Design the chassis of a 230 mm floor-cleaning robot. Origin: floor, body axis; x rearward, z up, mm. It carries:
- shell, inside radius 113.2, five screws evenly spaced from -x at radius 102, z 46; at the rear a notch for the drawer, 54 wide at its foot, up to z 21, and exhaust slots above it up to z 36.5
- turret, 55 across, at x -65, its 60 mm flange at z 13; gearbox feet at (-65,-37), (-87,32), (-43,32), z 30.6
- two 24 mm rollers, hubs 11.2 long, on 2 x 24 pins at (55,±70,12)
- fan, 46 across, at x 55, z 24.5 to 36, its 5 mm nose down to z 22, with its cover at z 37
- dust drawer, 51.5 wide, 43 below z 9.5, z 5 to 20.5, from x -10.3 to the rim, on ledges at z 9.5, with a detent notch in its top at x 5.2, 7 wide and 0.75 deep
- floor inlet, 5 x 60, at x -14.5
- cell, 18.4 x 65, at (-35,-56,16.4)
- circuit board at z 38, screwed at (-82,-49) and (11,-56)

Other screw places are yours. A hand may lean on the robot with 150 N. 200,000 a year.

One piece has to place everything, so I mould it in ABS, which is stiff and holds tapping screws. The floor is 1.6 mm thick.

The drawer's tunnel is 52.8 mm wide at its foot, nearly 0.6 mm clear on each side. Its roof, z 21.9 to 23.5, runs on as the fan's floor, from which the spiral's walls rise, 2 mm thick at the root. The eye is a grille of 3.5 mm slots round a 7 mm hole for the fan's nose.

The turret's hole is 57 mm wide, for a 1 mm gap. Its collar ends at z 12.2, just under the flange, so the turret cannot drop out.

The tall screw towers are hollow from below, which keeps their walls thin. The rails are moulded through openings in the roof, so the mould needs no slides.

Each roller's pin snaps up between sprung fingers 1.6 mm apart into seats in the wheel arch. The seats take the load, not the fingers.

CAD program (CadQuery, mm):

```python
"""Base."""

import cadquery as cq
from math import cos, radians, sin, tan

WALL = 1.6
DRAFT = 1
BOSS_D, PILOT_D, CLEAR_D, PIN_DRAFT = 5.5, 2.1, 2.9, 0.6
PILOT_DEPTH = 8.5
NEST = 1  # a boss stands this deep in the piece that is screwed to it
TOWER_D, DRIVER_D = 8.8, 5.8  # hollow towers take the screws and the driver
BODY_R = 115
RIM_Z = 5  # ground clearance
EDGE_R, EDGE_Z = 113.7, 51  # where the wall meets the shoulder
SHELL_SCREWS = 5
SHELL_SCREW_R = 102
SHELL_BOSS_Z = 46
BUTTON_Y = -56
BASE_R, BASE_RIM_Z = 112.8, 12
FLOOR_Z = RIM_Z + WALL
TUNNEL_W, TUNNEL_WALL, ROOF_Z = 52.8, 2.4, 21.9
DECK_Z = ROOF_Z + WALL
MOUTH_X = -14.5
MOUTH_L = 5
MOUTH_W = 60
THROAT_W = 38
STRIP_SCREWS, STRIP_BOSS_Z = [(-22.5, 0), (MOUTH_X, 35.5), (MOUTH_X, -35.5)], 11.5
RAIL_Y, RAIL_Z, RAIL_SPANS = 21.8, 9.5, [(-7, 14), (101, BODY_R)]
RAMP_L, RAMP_TIP_Z = 8, 5.5
LUG_X = 108  # the rear rails leave the tunnel's wall here
DETENT_ROOT_X, DETENT_X, DETENT_W, DETENT_CATCH = -7, 5.2, 8, 0.6
DRAWER_Z = 20.5
LUG_W, LUG_BLEND = 4, 0.7
NOSE_X = -10.3
TRAY_WALL = 1.5
FRAME_Z = DRAWER_Z - TRAY_WALL
FAN_X = 55
EYE_R = 14
SCROLL_R, SCROLL_SHIFT, SCROLL_Z = 41, 3, 37  # a two-centre spiral
DUCT_W, TONGUE_ANGLE, TONGUE_FLARE, SCROLL_WALL = 53, 20, 50, 2.3
FAN_SCREWS = [(-36, 38), (30, 38), (-39, -37), (41, -40)]
EYE_SPOKES, SPOKE_W, EYE_HUB_R, EYE_RINGS, EYE_SLOT_W = 6, 2, 3.5, 2, 3.5
SEAT_BORE = 2.05
TURRET_X = -65
TURRET_R = 27.5
TURRET_GAP = 1
AXLE_Z = 13
COLLAR_Z = 12.2
IDLER_X = 55
IDLER_TRACK = 140
IDLER_R = 12
IDLER_HUB_L = 11.2
IDLER_PIN_L = 24
CATCH_Y, CATCH_Z, CATCH_T, CATCH_LEAN, PIN_SLOT_W = 10, 11.3, 1, 5.5, 2.8
IDLERS = [(IDLER_X, side * IDLER_TRACK / 2) for side in (1, -1)]
CASE_Z = 29.6
CASE_FEET = [(0, -37), (-22, 32), (22, 32)]
CELL_X, CELL_Z, CELL_D, CELL_L = -35, 16.4, 18.4, 65  # 18650 cell
CRADLE_L, CRADLE_W, CRADLE_Z, STRAP_SPAN, STRAP_Z = 69, 19, 14, 34, 19
STRAP_SCREWS = [(CELL_X, BUTTON_Y + side * STRAP_SPAN / 2) for side in (1, -1)]
BOARD_Z = 38
BOARD_T = 1.6
BOARD_TOP_Z = BOARD_Z + BOARD_T
BOARD_SCREWS = [(-82, -49), (11, BUTTON_Y)]
BOARD_PINS, BOARD_PIN_D, REST_D = [(-77.5, -66), (8, -45.5)], 2, 7  # two more rests, whose pins locate the board


def polar(r, angle):
    return r * cos(radians(angle)), r * sin(radians(angle))


def shifted(places, dx):
    return [(x + dx, y) for x, y in places]


SHELL_BOSSES = [polar(SHELL_SCREW_R, 180 + 360 * k / SHELL_SCREWS) for k in range(SHELL_SCREWS)]


def placed(part, places):
    """Copies of a part at the places."""
    copies = [part.val().moved(cq.Location((x, y, 0))) for x, y in places]
    return cq.Workplane(obj=cq.Compound.makeCompound(copies))


def turned(profile):
    """A solid of revolution about z, from its corners (r, z)."""
    return cq.Workplane("XZ").polyline(profile).close().revolve(360, (0, 0, 0), (0, 1, 0))


def across(profile, width):
    """A bar along y, centred, from the corners (x, z) of its section."""
    return cq.Workplane("XZ", origin=(0, width / 2, 0)).polyline(profile).close().extrude(width)


def post(places, root, tip, d, draft=DRAFT):
    """Round bosses, or the holes of core pins; d is the diameter at the tip."""
    root_r = d / 2 + abs(tip - root) * tan(radians(draft))
    return placed(turned([(0, root), (root_r, root), (d / 2, tip), (0, tip)]), places)


def bore(places, root, tip, d, lead=0.3):
    """Parallel holes with a lead-in at their mouth."""
    mouth = post(places, root, root + (lead if tip > root else -lead), d, 45)
    return post(places, root, tip, d, 0).union(mouth)


def pilot(places, root, tip):
    """Cored holes for the tapping screws, of pilot size half way along the thread."""
    slope = 2 * tan(radians(PIN_DRAFT))
    core = post(places, root, tip, PILOT_D - slope * (abs(tip - root) - 3), PIN_DRAFT)
    return core.union(post(places, root, root + (0.4 if tip > root else -0.4), PILOT_D - 0.1, 45))


def prism(outline, root, tip, draft=DRAFT):
    """Walls, ribs and pockets; the outline is that of the root."""
    return cq.Workplane("XY", origin=(0, 0, root)).placeSketch(outline).extrude(tip - root, taper=draft)


def tapered(outline, root, tip):
    """A drafted prism with curved walls; outline(inset) gives its section."""
    inset = abs(tip - root) * tan(radians(DRAFT))
    end = outline(inset).moved(cq.Location((0, 0, tip - root)))
    return cq.Workplane("XY", origin=(0, 0, root)).placeSketch(outline(0), end).loft(ruled=True)


def patch(length, width, *places, r=0):
    """Rectangles with corner radius r about the places."""
    outline = cq.Sketch().push(places or [(0, 0)]).rect(length, width).reset()
    return outline.vertices().fillet(r).reset() if r else outline


def span(x0, x1, width):
    return patch(x1 - x0, width, ((x0 + x1) / 2, 0))


def patch_pairs(spans, y0, y1):
    pairs = cq.Sketch()
    for x0, x1 in spans:
        x, y = (x0 + x1) / 2, (y0 + y1) / 2
        pairs = pairs.push([(x, y), (x, -y)]).rect(x1 - x0, y1 - y0).reset()
    return pairs


def scroll(grow, root, tip):
    """The fan's spiral with its outlet duct."""

    def spiral(inset):
        near, far = SCROLL_R - SCROLL_SHIFT + grow - inset, SCROLL_R + SCROLL_SHIFT + grow - inset
        left = (-SCROLL_SHIFT - near, 0)
        return (
            cq.Sketch()
            .arc((near - SCROLL_SHIFT, 0), (-SCROLL_SHIFT, near), left)
            .arc(left, (SCROLL_SHIFT, -far), (SCROLL_SHIFT + far, 0))
            .segment((SCROLL_SHIFT + far, 0), (near - SCROLL_SHIFT, 0))
            .assemble()
        )

    side, end = DUCT_W / 2 + grow, BODY_R - FAN_X + 10
    off_centre = (SCROLL_R - SCROLL_SHIFT) * sin(radians(TONGUE_ANGLE - TONGUE_FLARE)) + grow

    def flare_x(y):
        return y / tan(radians(TONGUE_FLARE)) - off_centre / sin(radians(TONGUE_FLARE)) - SCROLL_SHIFT

    duct = (
        cq.Workplane("XY", origin=(0, 0, root))
        .polyline([(flare_x(-side), -side), (end, -side), (end, side), (flare_x(side), side)])
        .close()
        .extrude(tip - root, taper=DRAFT)
    )
    return tapered(spiral, root, tip).union(duct).translate((FAN_X, 0, 0))


def wheel_arch(grow):
    """The room of an idler, or with its wall."""
    r = IDLER_R + 1.5 + grow
    top = IDLER_R + r
    arch = prism(patch(2 * r + 0.8, IDLER_HUB_L + 1.4 + 2 * grow), RIM_Z, top)
    arch = arch.edges().filter(lambda e: abs(e.Center().y) < 1 and e.Center().z > top - 0.1).fillet(r - 0.5)
    return arch.edges().filter(lambda e: abs(e.Center().y) > 1 and e.Center().z > RIM_Z + 1).fillet(0.6 + grow)


def pin_slot():
    """An idler's pin goes up between its catches into two seats in the arch, which take the load."""
    return (
        cq.Workplane("XZ", origin=(0, CATCH_Y, 0))
        .moveTo(-PIN_SLOT_W / 2, RIM_Z)
        .lineTo(PIN_SLOT_W / 2, RIM_Z)
        .lineTo(SEAT_BORE / 2, IDLER_R)
        .threePointArc((0, IDLER_R + SEAT_BORE / 2), (-SEAT_BORE / 2, IDLER_R))
        .close()
        .extrude(2 * CATCH_Y)
        .intersect(prism(patch(10, 2 * CATCH_Y - 2.8), RIM_Z, IDLER_R + 2, 3.5))
        .union(prism(patch(PIN_SLOT_W, IDLER_PIN_L + 1.8), RIM_Z, CATCH_Z, CATCH_LEAN))
    )


def pin_catches():
    """Two pairs of leaning fingers, each of which springs 0.2 as the pin passes, and a stop at each end of the pin."""
    fingers = prism(patch(PIN_SLOT_W + 2 * CATCH_T, 2.8, (0, CATCH_Y), (0, -CATCH_Y)), RIM_Z, CATCH_Z, CATCH_LEAN)
    stop_y = IDLER_PIN_L / 2 + 1.1
    return fingers.union(prism(patch(5, 1.8, (0, stop_y), (0, -stop_y)), RIM_Z, IDLER_R + 1))


BASE_TOWERS = [(shifted(FAN_SCREWS, FAN_X), SCROLL_Z), (shifted(CASE_FEET, TURRET_X), CASE_Z + NEST), (BOARD_SCREWS, BOARD_Z)]
TOWER_BOSS_H = PILOT_DEPTH + 1.5


def side_pocket(side, inset):
    """The part of the spiral on one side of the tunnel."""
    x, r = FAN_X - side * SCROLL_SHIFT, SCROLL_R - side * SCROLL_SHIFT + 0.7 - inset
    y = TUNNEL_W / 2 + WALL + 0.3 + inset
    return (
        cq.Sketch()
        .push([(x, 0)])
        .circle(r)
        .reset()
        .push([(x, side * (y + r))])
        .rect(3 * r, 2 * r, mode="i")
        .reset()
        .vertices()
        .fillet(0.9 - inset)
        .reset()
    )


def base_hollows():
    """All that is open to the underside of the base."""
    hollows = (
        tapered(lambda inset: side_pocket(1, inset), RIM_Z, ROOF_Z)  # under the spiral, beside the tunnel
        .union(tapered(lambda inset: side_pocket(-1, inset), RIM_Z, ROOF_Z))
        .union(prism(span(NOSE_X - 0.1, BODY_R + 5, TUNNEL_W), RIM_Z, ROOF_Z))  # the drawer's tunnel
        .cut(prism(patch_pairs([(LUG_X - 10, LUG_X + 3)], 11.4, 12.6), ROOF_Z, DRAWER_Z + 0.3))  # ribs keep the drawer level on its way in
        .union(prism(patch(MOUTH_L, MOUTH_W, (MOUTH_X, 0), r=2), RIM_Z, ROOF_Z))  # intake hood
        .union(prism(span(MOUTH_X, 0, THROAT_W), RIM_Z, FRAME_Z))
        .union(post(STRIP_SCREWS, RIM_Z, STRIP_BOSS_Z, BOSS_D + 0.3))
        .union(post(SHELL_BOSSES, RIM_Z, SHELL_BOSS_Z - WALL, DRIVER_D))
    )
    for places, top in BASE_TOWERS:
        hollows = hollows.union(post(places, RIM_Z, top - TOWER_BOSS_H - WALL, BOSS_D - 0.5))
    return (
        hollows.union(post(BOARD_PINS, RIM_Z, BOARD_Z - WALL, REST_D - 3))
        .union(placed(wheel_arch(0), IDLERS))
        .union(placed(pin_slot(), IDLERS))
    )


def lug_plan(inset):
    x0 = LUG_X - 3 + inset
    return (
        cq.Sketch()
        .push([((x0 + BODY_R) / 2, RAIL_Y + LUG_W / 2)])
        .rect(BODY_R - x0, LUG_W - 2 * inset)
        .reset()
        .circle(BODY_R + 0.2 - inset, mode="i")
        .reset()
        .vertices()
        .fillet(LUG_BLEND + 0.2 - inset)
        .reset()
    )


def rails():
    """The drawer runs on four rails; the ends of the rear pair show as lugs beside it."""
    (front_x0, front_x1), (rear_x0, _) = RAIL_SPANS
    lug = tapered(lug_plan, RIM_Z, RAIL_Z).faces(">Z").edges().fillet(LUG_BLEND)
    return (
        lug.union(lug.mirror("XZ"))
        .union(prism(patch_pairs([(front_x0, front_x1), (rear_x0, LUG_X)], RAIL_Y, TUNNEL_W / 2 + 1.5), RIM_Z, RAIL_Z))
        .cut(prism(patch_pairs([(front_x0 + WALL, front_x1 - RAMP_L - 1), (rear_x0 + WALL, LUG_X - 1)], RAIL_Y + WALL, TUNNEL_W / 2), RIM_Z, RAIL_Z - WALL))
        .cut(prism(patch_pairs([(LUG_X - 2, LUG_X + 3)], RAIL_Y + WALL, RAIL_Y + LUG_W - 1.2), RIM_Z, RAIL_Z - WALL))
        .cut(across([(front_x1 - RAMP_L, RAIL_Z), (front_x1, RAMP_TIP_Z), (front_x1, RAIL_Z)], 2 * TUNNEL_W))  # ramps lead the drawer's nose in
    )


def rail_windows():
    """Openings in the tunnel's roof through which the rails are moulded."""
    windows = prism(patch_pairs([(x0 - 2, x1 + 2) for x0, x1 in RAIL_SPANS], RAIL_Y - 2, DUCT_W), SCROLL_Z + 1, RAIL_Z, 3.5)
    return windows.intersect(prism(patch(4 * BODY_R, DUCT_W + 1), SCROLL_Z + 1, RAIL_Z))


def eye_openings():
    """The fan's eye: a grille whose slots keep a child's finger from the blades while the drawer is out."""
    inset = (DECK_Z - ROOF_Z) * tan(radians(3))
    eye = post([(0, 0)], DECK_Z, ROOF_Z, 2 * (EYE_HUB_R - inset), 3)
    spoke = prism(patch(2 * EYE_R + 4, SPOKE_W + 2 * inset), ROOF_Z, DECK_Z, 3)
    for k in range(EYE_RINGS):
        outer = EYE_R - k * (EYE_SLOT_W + 1.5)
        inner = outer - EYE_SLOT_W
        ring = turned([(inner, DECK_Z), (outer, DECK_Z), (outer - inset, ROOF_Z), (inner + inset, ROOF_Z)])
        for n in range(EYE_SPOKES // 2):
            ring = ring.cut(spoke.rotate((0, 0, 0), (0, 0, 1), n * 360 / EYE_SPOKES))
        eye = eye.union(ring)
    return eye.translate((FAN_X, 0, 0))


def detent_slit():
    slit = prism(span(DETENT_ROOT_X, DETENT_X + 4.7, DETENT_W + 2.6), ROOF_Z, DECK_Z, 0)
    return slit.cut(prism(span(DETENT_ROOT_X, DETENT_X + 3.4, DETENT_W), ROOF_Z, DECK_Z, 0))


def wedge_across(x, tip_z, root_z, tip_w, width):
    """The detent's nose, with flanks of 35 degrees; it drops into the notch in the drawer's top."""
    half = tip_w / 2 + (root_z - tip_z) / tan(radians(35))
    return across([(x - tip_w / 2, tip_z), (x + tip_w / 2, tip_z), (x + half, root_z), (x - half, root_z)], width)


def make_base():
    cradle = (CELL_X, BUTTON_Y)
    base = (
        prism(span(MOUTH_X, BODY_R + 5, TUNNEL_W + 2 * TUNNEL_WALL), RIM_Z, DECK_Z)
        .union(scroll(SCROLL_WALL, RIM_Z, SCROLL_Z))
        .union(turned([(0, RIM_Z), (BODY_R, RIM_Z), (BODY_R, BASE_RIM_Z), (BASE_R - 1.5, BASE_RIM_Z), (BASE_R - 1.7, FLOOR_Z + 0.6), (BASE_R - 2.3, FLOOR_Z), (0, FLOOR_Z)]))
        .intersect(turned([(0, RIM_Z), (BASE_R, RIM_Z), (BASE_R - BODY_R + EDGE_R, EDGE_Z), (0, EDGE_Z)]))  # leans as the shell's wall does
        .union(prism(patch(MOUTH_L + 2 * WALL, MOUTH_W + 2 * WALL, (MOUTH_X, 0), r=2 + WALL), RIM_Z, DECK_Z))
        .union(post([(TURRET_X, 0)], RIM_Z, COLLAR_Z, 2 * (TURRET_R + TURRET_GAP + WALL)))  # collar that catches the turret's flange
        .union(post(STRIP_SCREWS, RIM_Z, STRIP_BOSS_Z + WALL, TOWER_D + 0.2))
        .union(post(SHELL_BOSSES, RIM_Z, SHELL_BOSS_Z + NEST, TOWER_D))
    )
    for places, top in BASE_TOWERS:
        base = base.union(post(places, RIM_Z, top - TOWER_BOSS_H, TOWER_D - 0.8))
        base = base.union(post(places, top - TOWER_BOSS_H, top, BOSS_D))
    base = (
        base.union(post(BOARD_PINS, RIM_Z, BOARD_Z, REST_D))
        .union(post(BOARD_PINS, BOARD_Z, BOARD_TOP_Z + 0.2, BOARD_PIN_D))
        .union(post(BOARD_PINS, BOARD_TOP_Z + 0.2, BOARD_TOP_Z + 1, BOARD_PIN_D - 0.8, 25))
        .union(placed(wheel_arch(WALL), IDLERS))
        .union(placed(pin_catches(), IDLERS))
    )
    for gussets in (patch(18, 1.2, *BOARD_SCREWS), patch(1.2, 18, *BOARD_SCREWS)):  # take the push of the charging plug
        base = base.union(prism(gussets, RIM_Z, BASE_RIM_Z + 3))

    # Cell cradle
    stops = [(CELL_X + end * (CELL_L / 2 + 1.8), BUTTON_Y + side * 4.5) for end in (1, -1) for side in (1, -1)]
    cell = cq.Workplane("YZ", origin=(CELL_X - CELL_L / 2, BUTTON_Y, CELL_Z)).circle(CELL_D / 2).extrude(CELL_L)
    base = (
        base.union(prism(patch(CRADLE_L + 2 * WALL, CRADLE_W + 2 * WALL, cradle, r=2.6), RIM_Z, CRADLE_Z))
        .union(prism(patch(1.3, STRAP_SPAN, cradle), RIM_Z, CRADLE_Z - 1))
        .cut(prism(patch(CRADLE_L + 0.3, CRADLE_W + 0.3, cradle, r=1), CRADLE_Z, FLOOR_Z))
        .union(prism(patch(1.3, CRADLE_W + 1, (CELL_X - 20, BUTTON_Y), (CELL_X + 20, BUTTON_Y)), FLOOR_Z, CRADLE_Z - 2))
        .union(prism(patch(2.8, 1.3, *stops), FLOOR_Z, CRADLE_Z))
        .cut(cell)
        .union(post(STRAP_SCREWS, RIM_Z, STRAP_Z + NEST, BOSS_D))
    )

    # Air way
    base = base.cut(base_hollows()).cut(scroll(0.25, SCROLL_Z, DECK_Z)).cut(eye_openings())

    # Rails and sprung detent of the drawer
    base = (
        base.union(rails())
        .cut(rail_windows())
        .cut(detent_slit())
        .union(wedge_across(DETENT_X, DRAWER_Z - DETENT_CATCH, ROOF_Z, 0.8, DETENT_W - 3))
    )

    # Holes
    base = (
        base.cut(post([(TURRET_X, 0)], AXLE_Z, RIM_Z, 2 * (TURRET_R + TURRET_GAP)))
        .cut(bore(SHELL_BOSSES, SHELL_BOSS_Z + NEST, SHELL_BOSS_Z, BOSS_D + 0.3))
        .cut(post(SHELL_BOSSES, SHELL_BOSS_Z, SHELL_BOSS_Z - WALL, CLEAR_D, 0))
        .cut(post(STRIP_SCREWS, STRIP_BOSS_Z + WALL, STRIP_BOSS_Z, CLEAR_D, 0))
    )
    for places, top in BASE_TOWERS:
        base = base.cut(pilot(places, top, top - TOWER_BOSS_H))
    return base.cut(pilot(STRAP_SCREWS, STRAP_Z + NEST, FLOOR_Z + 1))


result = make_base()
```
